We need the top plate of a robot's welded stand. Measure from its centre, x forward and y left. Underneath, it is welded to a 410 mm square column and to four angle ribs, one in the middle of each column side, whose outer corners stand 259 mm from the centre. On top sits the robot's base, with a foot 424 mm square. Eight M16 bolts hold it, at (±187, ±144) and (±144, ±187), each reaching 21 mm below the foot. Two 12 mm pins locate it: a round one at (130, −170), and at (−130, −170) a diamond pin with a collar 16 mm across and 3 mm thick, which must lie below the surface. The base can tilt with 3,060 N m and twist with 2,230 N m. Workshop air, welding dust. 1,500 a year.

The plate has to give eight bolts a good thread and spread their pull into the column. I cut it by laser from 20 mm S235, which welds readily to the column. Tilting loads the worst bolt with about 3,060 / (8 × 0.236 / 2) = 3.2 kN, little for an M16 in 20 mm of thread, so the holes are tapped right through and no nuts are needed inside the stand.

The outline is a 640 mm disc cut to 528 mm across. That leaves 5 mm beyond the side ribs for their welds and covers the whole foot. There is a 300 mm opening in the middle. Both pin holes are reamed to 12 mm after the laser cutting. The one for the diamond pin has a counterbore 17 mm wide and 3.5 mm deep, so its collar lies half a millimetre below the face and the base sits flat.

CAD program (build123d, mm):

```python
"""Pedestal top."""

import math
from collections import namedtuple
from build123d import *

Land = namedtuple("Land", "way at w h")
Seat = namedtuple("Seat", "way at d depth lead", defaults=[0])
Pocket = namedtuple("Pocket", "way at rounds depth")  # its outline is the hull of rounds (u, v, radius)
Groove = namedtuple("Groove", "way at d bore depth")  # a ring in a face
Undercut = namedtuple("Undercut", "way at d bore depth")  # behind a bore, which a disc cutter passes
Holes = namedtuple("Holes", "way at d depth kind through", defaults=["drill", False])  # drill, tap, ream or spot
WAYS = {"+X": (1, 0, 0), "-X": (-1, 0, 0), "+Y": (0, 1, 0), "-Y": (0, -1, 0), "+Z": (0, 0, 1), "-Z": (0, 0, -1)}
ACROSS = {"X": Plane.YZ, "Y": Plane.XZ, "Z": Plane.XY}
PITCH = {3: 0.5, 4: 0.7, 5: 0.8, 6: 1, 8: 1.25, 10: 1.5, 12: 1.75, 16: 2}


def polar(r, angle):
    return r * math.cos(math.radians(angle)), r * math.sin(math.radians(angle))


def on(axis, origin, spots):
    """Points (u, v) on the plane across an axis: y and z across X, x and z across Y, x and y across Z."""
    return [Vector(origin) + ACROSS[axis].from_local_coords(spot) for spot in spots]


def corners(u, v, about=(0, 0)):
    return [(about[0] + a * u, about[1] + b * v) for a, b in ((1, 1), (-1, 1), (-1, -1), (1, -1))]


STOCK = 3  # on machined faces of sand castings; where cores form a straight wall, their boxes add half a degree of draft, which is not drawn
PEDESTAL_T = 20
TOP_R, TOP_W = 320, 528
PEDESTAL_VENT = 300
BASE_BOLTS = corners(187, 144) + corners(144, 187)
BASE_PINS = [(130, -170), (-130, -170)]  # a round pin locates the base and a diamond pin clocks it
BASE_PIN_D = 12
PIN_COLLAR_D, PIN_COLLAR_T, PIN_COLLAR_ROOM = 16, 3, 0.5  # the diamond pin's collar lies in a counterbore, shut in by the base
TOP_CUTS = [Holes("+Z", on("Z", (0, 0, PEDESTAL_T), BASE_BOLTS), 16, PEDESTAL_T, "tap", True),
            Holes("+Z", on("Z", (0, 0, PEDESTAL_T), BASE_PINS), BASE_PIN_D, PEDESTAL_T, "ream", True)]
TOP_COLLAR_SEAT = Seat("+Z", (*BASE_PINS[1], PEDESTAL_T), PIN_COLLAR_D + 2 * PIN_COLLAR_ROOM, PIN_COLLAR_T + PIN_COLLAR_ROOM)


def facing(way, at):
    """The plane through a point that looks the given way."""
    return Plane(Vector(at), ACROSS[way[1]].x_dir, WAYS[way])


def hull(rounds):
    """The face that a band round the circles (u, v, radius) encloses."""
    steps = [max(rounds, key=lambda c: c[0] * math.cos(a) + c[1] * math.sin(a) + c[2]) for a in (math.radians(k + 0.5) for k in range(360))]
    rim = [c for k, c in enumerate(steps) if c != steps[k - 1]]
    pairs = list(zip(rim, rim[1:] + rim[:1]))
    turns = [math.degrees(math.atan2(b[1] - a[1], b[0] - a[0]) - math.acos((a[2] - b[2]) / math.dist(a[:2], b[:2]))) for a, b in pairs]
    touch = lambda c, angle: Vector(c[:2]) + polar(c[2], angle)
    edges = []
    for k, (a, b) in enumerate(pairs):
        sweep_angle = (turns[k] - turns[k - 1]) % 360
        edges += [Edge.make_three_point_arc(touch(a, turns[k - 1]), touch(a, turns[k] - sweep_angle / 2), touch(a, turns[k])), Edge.make_line(touch(a, turns[k]), touch(b, turns[k]))]
    return Face(Wire(edges))


def outline(points, radius=0):
    """A polygon with rounded corners."""
    with BuildSketch() as sketch:
        Polygon(*points, align=None)
        if radius:
            fillet(sketch.vertices(), radius)
    return sketch.face()


def turned(profile, radius=0, plane=Plane.XY):
    """A profile (r, z) revolved about a plane's z."""
    with BuildPart() as part:
        revolve(plane * (Plane.XZ * outline(profile, radius)), Axis(plane.origin, plane.z_dir))
    return part.part


def core_depth(holes):
    """How deep the drill's full diameter goes."""
    return holes.depth + (0 if holes.through else 2 * PITCH[holes.d] if holes.kind == "tap" else 1 if holes.kind == "ream" else 0)


def removed(cut):
    """The metal that a machined feature takes away."""
    way = Vector(WAYS[cut.way])
    if isinstance(cut, Land):
        return [Solid.extrude(facing(cut.way, cut.at) * Face.make_rect(cut.w, cut.h), way * 3 * STOCK)]
    if isinstance(cut, Pocket):
        return [Solid.extrude(Pos(cut.at) * (ACROSS[cut.way[1]] * hull(cut.rounds)), way * -cut.depth)]
    r = cut.d / 2
    if isinstance(cut, (Groove, Undercut)):
        inner = cut.bore / 2 * isinstance(cut, Groove)
        return [turned([(inner, 0), (inner, -cut.depth), (r, -cut.depth), (r, 0)], plane=facing(cut.way, cut.at))]
    if isinstance(cut, Seat):
        mouth = [(r, -cut.lead), (r + cut.lead, 0)] if cut.lead else [(r, 0)]
        return [turned([(0, 0), (0, -cut.depth), (r, -cut.depth), *mouth], plane=facing(cut.way, cut.at))]
    core, deep = r - (PITCH[cut.d] / 2 if cut.kind == "tap" else 0.1), core_depth(cut)
    floor = [(core, -deep), (core, -cut.depth)] if deep > cut.depth else []
    hole = turned([(0, 0), (0, -deep), *floor, (r, -cut.depth), (r, 0)])
    return [facing(cut.way, at) * hole for at in cut.at]


def machine(cuts):
    """Cuts faces, seats, pockets and holes from the part that is being built."""
    add([solid for cut in cuts for solid in removed(cut)], mode=Mode.SUBTRACT)


def pierced(face, thickness, holes=(), windows=(), cuts=()):
    """A flat piece: its outline, round holes [(diameter, places)], windows, and holes that are drilled afterwards."""
    with BuildPart() as part:
        with BuildSketch():
            add(face)
            for d, spots in holes:
                with Locations(*spots):
                    Circle(d / 2, mode=Mode.SUBTRACT)
            for window in windows:
                add(window, mode=Mode.SUBTRACT)
        extrude(amount=thickness)
        if cuts:
            machine(cuts)
    return part.part


with BuildSketch() as top:
    Circle(TOP_R)
    Rectangle(2 * TOP_R + 10, TOP_W, mode=Mode.INTERSECT)

result = pierced(top.face(), PEDESTAL_T, [(PEDESTAL_VENT, [(0, 0)])], cuts=[*TOP_CUTS, TOP_COLLAR_SEAT])
```
